This upright separates the bar of a highboard from its left cupboard and anchors one of the flap's two stays. Take z from the deck it stands on and y from the cabinet's front.

It fills the 384 mm between deck and top. A solid lipping, 18 mm thick, covers its front and ends at y = 22, with a central tongue 6 mm long and 5.9 thick. The back sheet is at y = 410.

On the bar side, the stay's plate has screw holes at y = 56, z = 170 and 196. The plate is 12 mm wide and 2 thick, takes 4 x 20 screws and holds the stay's bar 6.2 mm off the panel. Shelf supports have theirs at z = 130 (y = 148 and 372) and z = 277 (y = 270 and 372). On the cupboard side a support has holes at z = 188, y = 92 and 379.

The stay pulls forward and down with 272 N; the shelves add under 70 N. We build 200 a year, for dry rooms.

The stay pulls parallel to the panel's face, so its two screws take 136 N each in shear. Over 14 mm of a 4 mm screw that is 136 / (4 x 14) = 2.4 MPa on the wood. The pull also tips the plate, as it runs 6.2 mm off the face: its forward part, 225 N, gives 225 x 6.2 / 6 = 233 N of pull-out, some 116 N a screw or 2.1 MPa on the same area. Plywood holds a screw to about 10 MPa. Teak-faced plywood carries this in any direction and shows a good face to both compartments.

I make it 18 mm thick to match the lipping, 388 mm deep and 384 high. A groove 6 mm wide and 6.5 deep takes the tongue.

Four 8 mm dowels at each end locate it on the deck and under the top. Their holes are 21 mm deep and leave 5 mm of wood on each side.

Pilot holes are 2.8 mm for the stay and 2.1 for the shelf supports. They are 14 mm deep plus the drill's point, so they stop about 3 mm short of the opposite face. The brief's 4 x 20 screws are too long for the stay's plate here: past its 2 mm they run 18 mm into an 18 mm panel, so their points reach the cupboard face. I ask the stay's designer to supply 4 x 16 screws for this plate instead. They go in 14 mm, as deep as the pilot holes, and their points stop 4 mm short of the cupboard face. The holes on the two faces don't meet. Router, then a boring jig, then lacquer.

CAD program (CadQuery, mm):

```python
"""Left partition."""

import cadquery as cq

THIN_PANEL = 18
UPPER_H = 384
BACK_Y = 410
UPRIGHT_LIPPING = 22
EDGE_TONGUE, EDGE_GROOVE = 6, 6.5  # a lipping's square tongue, and the depth of its groove
DOWEL, DOWEL_L, DOWEL_IN_FACE, DOWEL_Y = 8, 35, 15, (65, 165, 265, 365)
PILOT = 2.1
HEAVY_PILOT = 2.8
SHELF_Y = 62
SHELF_END = 409
CUPBOARD_SHELF_Z = 195
CLEAT_H = 14
CLEAT_END = 30
CLEAT_PILOT = 14
BAR_SHELF_END = 402
BAR_SHELVES = {"upper": (240, 277), "lower": (118, 130)}  # each shelf's front edge, height of its cleats' screws
STAY_Y = 56
STAY_Z = 183
PLATE_SCREWS = 26
X, Z = cq.Vector(1, 0, 0), cq.Vector(0, 0, 1)


def pair(pitch):
    return -pitch / 2, pitch / 2


def drilled(d, depth):
    """A blind hole that ends in a twist drill's point."""
    return (
        cq.Workplane("XZ")
        .polyline([(0, 0), (0, -depth - 0.3 * d), (d / 2, -depth), (d / 2, 0)])
        .close()
        .revolve(360, (0, 0, 0), (0, 1, 0))
        .val()
    )


def bore(panel, d, depth, out, points):
    """Blind holes at the given points of a face; out points out of the wood."""
    hole = drilled(d, depth)
    for point in points:
        panel = panel.cut(hole.moved(cq.Plane(origin=point, normal=out).location))
    return panel


def upright_panel(thickness, rear, height):
    """The plywood behind an upright lipping, grooved for its tongue."""
    front = cq.Workplane("XY", origin=(0, UPRIGHT_LIPPING, 0))
    groove = front.box(EDGE_TONGUE, EDGE_GROOVE, height, centered=(True, False, False))
    return front.box(thickness, rear - UPRIGHT_LIPPING, height, centered=(True, False, False)).cut(groove)


panel = upright_panel(THIN_PANEL, BACK_Y, UPPER_H)

# Dowel holes in the bottom and top edges
for z, out in ((0, -Z), (UPPER_H, Z)):
    panel = bore(panel, DOWEL, DOWEL_L - DOWEL_IN_FACE + 1, out, [(0, y, z) for y in DOWEL_Y])

# Pilot holes for the cupboard shelf's cleat
cleat_z = CUPBOARD_SHELF_Z - CLEAT_H / 2
cleat_points = [(-THIN_PANEL / 2, y, cleat_z) for y in (SHELF_Y + CLEAT_END, SHELF_END - CLEAT_END)]
panel = bore(panel, PILOT, CLEAT_PILOT, -X, cleat_points)

# Pilot holes for the bar shelves' cleats
bar_cleat_points = [
    (THIN_PANEL / 2, y, z)
    for front, z in BAR_SHELVES.values()
    for y in (front + CLEAT_END, BAR_SHELF_END - CLEAT_END)
]
panel = bore(panel, PILOT, CLEAT_PILOT, X, bar_cleat_points)

# Pilot holes for the stay's plate, to suit 4 x 16 screws; 4 x 20 would reach the cupboard face
plate_points = [(THIN_PANEL / 2, STAY_Y, STAY_Z + z) for z in pair(PLATE_SCREWS)]
panel = bore(panel, HEAVY_PILOT, CLEAT_PILOT, X, plate_points)

result = panel
```
